A toy robot's drive wheel and its last gear share one axle.

- Datum: the gear case's seam, positive outward.
- The case has plain plastic bores of 2.1 mm, from -6.3 to -4.45 and from 3.2 to 5.0.
- A gear sits between them, from 0.85 to 3.05, and drives with up to 27 mN m.
- The wheel sits outside, from 5.2 to 8.7. It is pressed on after the case has been closed over the axle.
- Gear and wheel are plastic, and their bores will be made to suit the axle. Neither may slip.
- A child leaning on the robot puts 26 N on the wheel, at 6.95.
- It turns at 230 rpm without added oil, in household air.
- 400,000 a year.

The outer half of the case has to slide over the wheel's end. If that end were 2 mm thick, the raised knurl that grips the wheel would scrape the 2.1 mm bore. I reduce it to 1.7 mm; even with 0.15 mm of knurl it passes freely. The rest is 2 mm thick, and the length is 15 mm, from -6.3 to 8.7.

The overhung wheel bends the axle. At the middle of the outer bearing the stress is 26 × 2.85 / 0.785 = 94 MPa, and at the foot of the thin end 26 × 1.75 / 0.48 = 95 MPa. The step costs no strength, and soft cold-heading steel is ample.

At this number I form it from wire, with the thin end extruded, which is faster than turning and makes no chips. Both ends have a 0.3 mm chamfer to lead into the bores. The seats of gear and wheel are knurled, and nickel plating keeps off rust.

CAD program (FreeCAD, mm):

```python
"""Axle. Its two knurls are not drawn: from 0.85 to 3.05 under the gear and from 5.5 to 8.3 under the wheel, they raise the diameter by 0.15."""

import FreeCAD as App
import Part
from FreeCAD import Vector

WHEEL_W = 3.5
WHEEL_Z = 5.2
AXLE_D, AXLE_END_D, AXLE_L, AXLE_CHAMFER = 2, 1.7, 15, 0.3  # the wheel's knurl, on the thin end, passes its bearing freely
AXLE_START = WHEEL_Z + WHEEL_W - AXLE_L
BEARING_END = WHEEL_Z - 0.2
AXLE_PROFILE = [(0, AXLE_START), (AXLE_D / 2 - AXLE_CHAMFER, AXLE_START), (AXLE_D / 2, AXLE_START + AXLE_CHAMFER), (AXLE_D / 2, BEARING_END), (AXLE_END_D / 2, WHEEL_Z),
                (AXLE_END_D / 2, WHEEL_Z + WHEEL_W - AXLE_CHAMFER), (AXLE_END_D / 2 - AXLE_CHAMFER, WHEEL_Z + WHEEL_W), (0, WHEEL_Z + WHEEL_W)]

points = [Vector(x, 0, z) for x, z in AXLE_PROFILE]
profile = Part.Face(Part.makePolygon(points + points[:1]))
axle = profile.revolve(Vector(0, 0, 0), Vector(0, 0, 1), 360)

result = axle
Part.show(result)
```
